In a closed linear guide, this piece joins a ball carriage to the moving plate outside. Heights are from the ball screw's axis, which runs lengthwise through the piece.

- Carriage top: 18 mm below; four M5 threads 8.9 mm deep at ±19 mm across and ±15 mm along; grease hole in its centre.
- Moving plate: 30 mm above; two M6 screws at ±20 mm along, and a 6 mm dowel between them.
- The way out is a 20 mm slot in the guide's face, 25 mm above. Two rubber lips meet on its centre line and fold 4.5 mm inward.
- Room inside: 25 mm either side, 21 mm above.
- Grease gun port: in the side wall, 6 mm below, where that wall lies 34.5 mm out.
- Opposite side: a 12 x 5 mm switch magnet, 9 mm below and 4 mm off the middle, toward the thicker of the guide's end plates (20 and 12 mm).
- Screw: 16 mm. The same stock must also house a 28 mm ball nut.
- Load: 1,200 N across or 900 N pull.

1,440 a year.

A constant section at 1,440 a year suits a 6063 extrusion, sawn to 70 mm. Its base and rib top are then milled parallel, because they set the plate's height.

The block is 48 mm wide and 32 mm high, with a 29 mm bore that clears the screw and the 28 mm nut. Four 5.5 mm holes run through it, so M5 x 40 screws reach 8 mm into the carriage.

A 12 mm rib passes through the slot. Across it, 1,200 N acts about 13.6 mm above its root; less the screw and dowel holes, that is about 13 MPa. For the top 10 mm, both ends of the rib taper over 9 mm to a 2 mm nose, which parts the lips instead of butting into them.

A tapped hole for a grease nipple faces the port. From it, a 3 mm passage and a 1 mm deep groove in the base lead to the carriage's centre. The magnet gets a 12.1 mm pocket on the other side.

The part in CadQuery (millimetres):

```python
"""Runner. Its +x side faces the guide's side wall."""

import cadquery as cq

WALL = 3
SEAT_Y = 8
GREASE_Y = 44
NIPPLE_TAP, PASSAGE_D, PASSAGE_X = 6, 3, 18  # a nipple in each runner lines up with the ports, and feeds its carriage from above
CAR_H = 24
CAR_HOLES = [(x, z) for x in (-19, 19) for z in (-15, 15)]
RUNNER_W, RUNNER_L, RUNNER_H, RUNNER_BORE, RIB_W, RIB_TOP, RIB_SCREWS = 48, 70, 32, 29, 12, 80, (-20, 20)
PROW_L, PROW_W, PROW_H = 9, 2, 10  # a rib's pointed ends part the lips
DOWEL_TIGHT = 5.98
SCREW_Y = 50
DRIVE_T = 20
IDLE_T = 12
MAGNET_D, MAGNET_T, MAGNET_Y, MAGNET_Z = 12, 5, -9, (DRIVE_T - IDLE_T) / 2  # in the runner's side, toward the thicker end plate


def prow_outline():
    """(z, x) round the top of a rib."""
    end = [(RUNNER_L / 2 - PROW_L, -RIB_W / 2), (RUNNER_L / 2, -PROW_W / 2), (RUNNER_L / 2, PROW_W / 2), (RUNNER_L / 2 - PROW_L, RIB_W / 2)]
    return end + [(-z, -x) for z, x in end]


base, top = SEAT_Y + CAR_H - SCREW_Y, RIB_TOP - SCREW_Y

# block, barrel and rib, about the ball screw's axis
runner = (
    cq.Workplane("XY", origin=(0, base, 0))
    .box(RUNNER_W, RUNNER_H, RUNNER_L, centered=(True, False, True))
    .union(cq.Workplane("XY").circle(RUNNER_BORE / 2 + WALL).extrude(RUNNER_L / 2, both=True))
    .union(cq.Workplane("XY").box(RIB_W, top - PROW_H, RUNNER_L, centered=(True, False, True)))
    .union(cq.Workplane("ZX", origin=(0, top - PROW_H, 0)).polyline(prow_outline()).close().extrude(PROW_H))
    .cut(cq.Workplane("XY").circle(RUNNER_BORE / 2).extrude(RUNNER_L / 2, both=True))
)

# carriage screws, rib screws and the rib's dowel
block_top = cq.Workplane("XZ", origin=(0, base + RUNNER_H, 0))
rib_top = cq.Workplane("XZ", origin=(0, top, 0))
runner = (
    runner
    .cut(block_top.pushPoints(CAR_HOLES).circle(5.5 / 2).extrude(RUNNER_H))
    .cut(rib_top.pushPoints([(0, z) for z in RIB_SCREWS]).circle(6 / 2).extrude(top))
    .cut(rib_top.circle(DOWEL_TIGHT / 2).extrude(top))
)

# grease nipple, passage and groove
nipple = cq.Workplane("YZ", origin=(RUNNER_W / 2, GREASE_Y - SCREW_Y, 0)).circle(6 / 2).extrude(-NIPPLE_TAP)
passage = (
    cq.Workplane("XZ", origin=(PASSAGE_X, base, 0))
    .circle(PASSAGE_D / 2)
    .extrude(-(GREASE_Y - SCREW_Y - base))
)
groove = (
    cq.Workplane("XZ", origin=(PASSAGE_X / 2, base, 0))
    .slot2D(PASSAGE_X + PASSAGE_D, PASSAGE_D)
    .extrude(-1)
)
runner = runner.cut(nipple).cut(passage).cut(groove)

# magnet pocket
magnet = (
    cq.Workplane("YZ", origin=(-RUNNER_W / 2, MAGNET_Y, MAGNET_Z))
    .circle((MAGNET_D + 0.1) / 2)
    .extrude(MAGNET_T)
)
runner = runner.cut(magnet)

result = runner
```
